**Job:** last gear and axle of a robot vacuum's drive wheel, in one line from gear case to wheel.

**Interfaces** (heights from the case floor's outside, positive into the case):
- Acetal pinion: module 0.8, 12 teeth, shift +0.35, at 23.2 mm centre distance, 8 to 12.55 mm; ratio 3.83 to 1.
- Ball bearing 8 × 16 × 5 mm, from −3.5 to 1.5 mm.
- The cover, at 12.7 mm, has a central stub 5 mm across that reaches down to 7 mm.
- Wheel hub: seats on the bearing's inner ring; its 6.1 mm hexagonal socket ends at −12.5 mm. A 2.9 mm thread-forming screw enters from the wheel's side.
- The wheel's middle is at −9.75 mm.

**Loads:** 0.6 N m peak; 15 N on the wheel, and 200 N if a child stands over it.

**Number:** 200,000 a year.

One nylon moulding serves as gear, shaft and wheel seat, so no pressed joint carries the 0.6 N m. Nylon also runs well on the acetal pinion.

The ratio gives 46 teeth, with a shift of −0.35 to suit the pinion. The tooth force is 600/18.4 = 33 N. With a form factor of 0.35, that gives 33/(3.9 × 0.8 × 0.35) = 30 MPa. A 1.5 mm recess thins the web between hub and rim.

A 10.1 mm shoulder rests on the bearing's inner ring, and the 8 mm seat is pressed in only over its first 2.8 mm; the rest is lead-in. A 5.3 mm bore runs on the cover's stub as second bearing.

The wheel sits on a 6 mm hexagon. Peak torque shears it with about 600/40 = 15 MPa. With 200 N on the wheel, the hexagon alone would bend at 200 × 6.25/22 = 57 MPa, too close to nylon's limit. The screw must therefore clamp the hub against the bearing ring, which shares the load. This needs a test.

The hexagon stops 0.5 mm short of the socket's end, leaving room for the gate's scar.

The part in CadQuery (millimetres):

```python
"""Axle gear."""

from math import acos, cos, degrees, radians, sin, sqrt, tan
import cadquery as cq


def polar(r, angle):
    return r * cos(radians(angle)), r * sin(radians(angle))


DRAFT = 0.6
PRESS = 0.08
END_PLAY = 0.15
PILOT_29 = 2.3
AXLE_WHEEL = (0.8, 46, -0.35)
GATE_ROOM = 0.5
LAYER_C = (8.4, 12.3)
CASE_H = 12.7
BEARING_BORE = 8
BEARING_W = 5
BEARING_Z = -3.5
AXLE_END_Z = -12.5
AXLE_HEX = 6


def level(z):
    return cq.Workplane("XY", origin=(0, 0, z))


def teeth(gear, z):
    """Involute teeth of 20 degrees, with a backlash of 0.16 module to the pair; one tooth points along +x."""
    module, count, shift = gear
    pitch, pressure = module * count / 2, radians(20)
    base, root, tip = pitch * cos(pressure), pitch - module * (1.25 - shift), pitch + module * (0.95 + shift)
    involute = lambda a: tan(a) - a
    half = lambda r: degrees((radians(90) + 2 * shift * tan(pressure) - 0.08) / count + involute(pressure) - involute(acos(base / r)))
    low = max(base, root)
    mid = (low + tip) / 2
    profile = level(z).moveTo(*polar(root, -half(low)))
    for k in range(count):
        a = 360 * k / count
        if k:
            profile = profile.lineTo(*polar(root, a - half(low)))
        profile = (
            profile.lineTo(*polar(low, a - half(low)))
            .threePointArc(polar(mid, a - half(mid)), polar(tip, a - half(tip)))
            .lineTo(*polar(tip, a + half(tip)))
            .threePointArc(polar(mid, a + half(mid)), polar(low, a + half(low)))
            .lineTo(*polar(root, a + half(low)))
        )
    return profile.close()


def root_d(gear):
    return gear[0] * (gear[1] - 2.5 + 2 * gear[2])


def turn(*profile):
    """A profile of (radius, height), revolved."""
    return cq.Workplane("XZ").polyline(profile).close().revolve(360, (0, 0, 0), (0, 1, 0))


SEAT_LAND = 2.8  # of a bearing's seat is straight; the rest is its lead-in


def dish(gear, hub_d, z, depth):
    """Thins a gear's web between hub and rim."""
    return level(z).circle((root_d(gear) - 3.2 * gear[0] - 1) / 2).circle(hub_d / 2).extrude(depth)


def bearing_shaft(top):
    """A gear's shaft through a 688 bearing, with a shoulder on the inner ring."""
    shoulder, r = BEARING_Z + BEARING_W, (BEARING_BORE + PRESS) / 2
    return turn((0, top), (5.2, top), (5.05, shoulder), (r, shoulder), (r, shoulder - SEAT_LAND), (r - 0.07, BEARING_Z + 0.3), (r - 0.35, BEARING_Z), (0, BEARING_Z))


def pilot(d, z0, z1):
    """Drafted hole for a thread-forming screw, d across where the thread grips."""
    r = d / 2 + 0.03
    return turn((0, z0), (r + 0.3, z0), (r, z0 + 0.3), (r - (z1 - z0) * tan(radians(DRAFT)), z1), (0, z1))


hex_end = AXLE_END_Z + GATE_ROOM

gear = (
    teeth(AXLE_WHEEL, LAYER_C[0])
    .extrude(LAYER_C[1] - LAYER_C[0])
    .cut(dish(AXLE_WHEEL, 11, LAYER_C[1], -1.5))
    .union(bearing_shaft(CASE_H - END_PLAY))
    .union(level(BEARING_Z).polygon(6, 2 * AXLE_HEX / sqrt(3)).extrude(hex_end - BEARING_Z, taper=DRAFT))
    .cut(level(CASE_H).circle(5.3 / 2).extrude(-1 - CASE_H, taper=DRAFT))
    .cut(pilot(PILOT_29, hex_end, 0))
)

result = gear
```
